A rubber track 200 mm wide runs on pairs of these rings, one on each side of its central drive lugs. The track's inner face needs a running diameter of 324 mm, and the lugs need the middle 50 mm of the width free. A flat disc, cut to suit, sits inside one end of each ring and carries it. When the machine tips over a dock edge, one ring takes about 2.5 kN. Wet, gritty floors; 480 rings a year.

The running diameter matches a standard steel tube, 323.9 × 4 mm, so the ring is simply sawn off. Rolling strip would add a seam to weld and grind where the rubber runs.

The width is 35 mm. Of the 75 mm free on each side of the lugs, that supports the part of the track next to them and keeps the overhang beyond the disc short, at about 30 mm. Spread over the full width, 2.5 kN is 71 N per millimetre, which a 4 mm wall in S235 carries. The rubber needs no machined surface, so the tube's outside is only painted. The bore takes the disc directly, and the weld goes round inside the ring, away from the track.

The model, in CadQuery:

```python
"""Wheel rim."""

import cadquery as cq

WHEEL_R = 162
RIM = (2 * WHEEL_R, 2 * WHEEL_R - 8, 35)


def make_sleeve(outside, inside, length):
    return cq.Workplane("XY").circle(outside / 2).circle(inside / 2).extrude(length)


result = make_sleeve(*RIM)
```
